Two small valve motors sit on the back of a prosthetic knee's damper. They need a watertight enclosure that can be opened for service.

Datum: the body's flat back, 36 mm wide; x outward, y sideways from the middle, z up from the damper's lower pivot.

- Motors: 10 mm across, axes at x 5.5, y ±9.5, from z 21 to 49.
- Valve block below them: to x 13.5, 31 mm wide, z -24 to 21. Wires run down behind it, to x 17. Plugs reach down to z -26.5.
- Mounting spine: 7.5 mm wide, to x 8.5, z 25.5 to 57, with M2.5 threads at z 52 and 28.5. There is no other place for screws. They are self-sealing, with an O-ring under a head 4.5 mm across and 2.5 mm high.
- Foam gasket on the back: 1 mm free, 0.7 mm when sealing.
- A 3.2 mm cable leaves to the right at x 16.4, z -14, through a grommet for a 4.5 mm hole.
- Water outside: 0.3 bar.
- The damper swings between frame walls 45 to 49 mm apart.
- 300 a year.

Only two screws, 23.5 mm apart, must press a gasket over 100 mm long. The cap therefore has to be stiff, and I mill it from 7075; nylon would bow away from the foam at the ends. Two 7 mm posts inside land on the spine and stop the squeeze at 0.7 mm.

It is 36 mm wide like the body and 112 mm long, with 2 mm side walls. The back slopes inward towards the top, where less depth is needed, and the hollow follows it in four steps that a cutter reaches from the open side. The upper post grows out of the step at z 52. Sharp inside corners between the two couldn't be milled, so they have a 3.2 mm radius like the hollow's others, for a 6 mm cutter; it ends 1.3 mm above the motors. A slot clears the spine.

The lower screw head is sunk; the upper one is too, but for its upper edge, which stands 0.5 mm proud of the slope. Both holes run through into the hollow, so the O-rings under the heads must seal them. Nine shallow grooves run down the slope, and the middle three end early to clear the upper screw's seat. The side wall has the 4.5 mm cable hole. The outside is painted.

The part in build123d (millimetres):

```python
"""Damper cap. Here x is counted from the damper's axis, and outward is minus: the body's flat back lies at x -19.5. Right is minus y; z is the brief's."""

from collections import namedtuple
from build123d import *

Bore = namedtuple("Bore", "at along d depth pitch", defaults=(0,))
AHEAD = Vector(1, 0, 0)
LEFT = Vector(0, 1, 0)
BACK_X = -19.5
BACK_W = 36
SPINE = (-28, 7.5, 25.5, 57)
DAMPER_CAP = [(-23.5, 83), (-38, 39), (-41.5, -29)]  # x, z of its back
DAMPER_CAP_R, DAMPER_CAP_WALL, DAMPER_CAP_BEVEL, DAMPER_CAP_SCREWS = (10, 4), 2, 1, ((52, -31), (28.5, -35))  # screws: z, x of the seat
DAMPER_CAP_STEPS = [(72, -25.5), (52, -32.2), (39, -36.5), (-4, -38.7)]  # the hollow: its upper end and its floor
DAMPER_GASKET_SET = 0.7
DAMPER_CAP_POST_D, MOTOR_LEAD_HOLE = 7, Bore((-35.9, -BACK_W / 2, -14), LEFT, 4.5, 3)
GROOVES, GROOVE_PITCH, GROOVE_D, GROOVE_DEPTH, GROOVE_SPAN = 9, 2.6, 1.5, 0.5, (7, 26, 39)  # span: start, end of the three middle ones, end


def outline(points, plane=Plane.XY, radius=0):
    """A face with these corners on the plane."""
    face = Face(Wire.make_polygon([Vector(*p) for p in points]))
    face = face.fillet_2d(radius, face.vertices()) if radius else face
    return plane.location * (face if face.normal_at().Z > 0 else -face)


def both_sides(half):
    """Completes an outline that is symmetric about its second axis."""
    return [*half, *((-a, b) for a, b in reversed(half))]


def peg(d, at, along, length):
    return Solid.make_cylinder(d / 2, length, Plane(Vector(at), z_dir=along))


def drill(*bores):
    for at, along, d, depth, pitch in bores:
        add(peg(d, at, along, depth), mode=Mode.SUBTRACT)
        if pitch:
            add(peg(d - pitch, at, along, depth + 3 * pitch), mode=Mode.SUBTRACT)


DAMPER_CAP_FOOT = BACK_X - DAMPER_GASKET_SET
DAMPER_CAP_SEATS = [Bore((DAMPER_CAP[-1][0], 0, z), AHEAD, 5, seat - DAMPER_CAP[-1][0]) for z, seat in DAMPER_CAP_SCREWS]
DAMPER_CAP_HOLES = [seat._replace(d=2.9, depth=14) for seat in DAMPER_CAP_SEATS]
CAP_SLOPE = Plane((DAMPER_CAP[0][0], 0, DAMPER_CAP[0][1]), x_dir=(DAMPER_CAP[1][0] - DAMPER_CAP[0][0], 0, DAMPER_CAP[1][1] - DAMPER_CAP[0][1]),
                  z_dir=(DAMPER_CAP[1][1] - DAMPER_CAP[0][1], 0, DAMPER_CAP[0][0] - DAMPER_CAP[1][0]))


def damper_cap_plan(plane, inset=0.0):
    face = outline(both_sides([(BACK_W / 2 - inset, DAMPER_CAP[0][1] - inset), (BACK_W / 2 - inset, DAMPER_CAP[-1][1] + inset)]))
    for end, radius in zip((-1, 0), DAMPER_CAP_R):
        face = face.fillet_2d(radius - inset, face.vertices().group_by(Axis.Y)[end])
    return plane.location * face


def damper_cap_hollow(top, plane):
    return outline(both_sides([(BACK_W / 2 - DAMPER_CAP_WALL, z) for z in (top, DAMPER_CAP[-1][1] + DAMPER_CAP_WALL)]), plane, 3.2)


def spine_slot():
    return outline(both_sides([(SPINE[1] / 2 + 1, z) for z in (SPINE[2], SPINE[3] + 2)]), Plane.YZ, 3.2)


def groove_lines():
    """Start and end of the middle of each groove's round section."""
    ys = [(k - GROOVES // 2) * GROOVE_PITCH for k in range(GROOVES)]
    return [[CAP_SLOPE.from_local_coords((s, y, GROOVE_D / 2 - GROOVE_DEPTH)) for s in (GROOVE_SPAN[0], GROOVE_SPAN[1 if abs(y) < 4 else 2])] for y in ys]


with BuildPart() as part:
    extrude(outline([(DAMPER_CAP_FOOT, DAMPER_CAP[0][1]), *DAMPER_CAP, (DAMPER_CAP_FOOT, DAMPER_CAP[-1][1])], Plane.XZ), BACK_W / 2, both=True)
    chamfer(part.edges().filter_by(Axis.Y, reverse=True).filter_by(Axis.X, reverse=True).filter_by(Axis.Z, reverse=True), DAMPER_CAP_BEVEL)
    extrude(damper_cap_plan(Plane.YZ), -50, mode=Mode.INTERSECT)
    for top, floor in DAMPER_CAP_STEPS:
        with BuildSketch(Plane.YZ) as hollow:
            add(damper_cap_hollow(top, Plane.XY))
            if top == DAMPER_CAP_SCREWS[0][0]:  # this step leaves the upper post standing, with corners for a 6 mm cutter
                with Locations((0, top)):
                    Circle(DAMPER_CAP_POST_D / 2, mode=Mode.SUBTRACT)
                fillet(hollow.vertices().sort_by_distance((0, top))[:2], 3.2)
        extrude(amount=floor, mode=Mode.SUBTRACT)
    for z, seat in DAMPER_CAP_SCREWS[1:]:  # the lower post stands free
        add(peg(DAMPER_CAP_POST_D, (SPINE[0], 0, z), -AHEAD, SPINE[0] - seat + 1.5))
    drill(*DAMPER_CAP_SEATS, *DAMPER_CAP_HOLES)
    extrude(spine_slot(), SPINE[0], mode=Mode.SUBTRACT)
    for a, b in groove_lines():
        with BuildSketch(Plane((a + b) / 2, x_dir=CAP_SLOPE.x_dir, z_dir=CAP_SLOPE.x_dir.cross(CAP_SLOPE.z_dir)), mode=Mode.PRIVATE) as groove:
            SlotCenterToCenter((b - a).length, GROOVE_D)
            split(bisect_by=Plane.ZX)
        revolve(groove.sketch.face(), Axis(a, b - a), mode=Mode.SUBTRACT)
    drill(MOTOR_LEAD_HOLE)

result = part.part
```
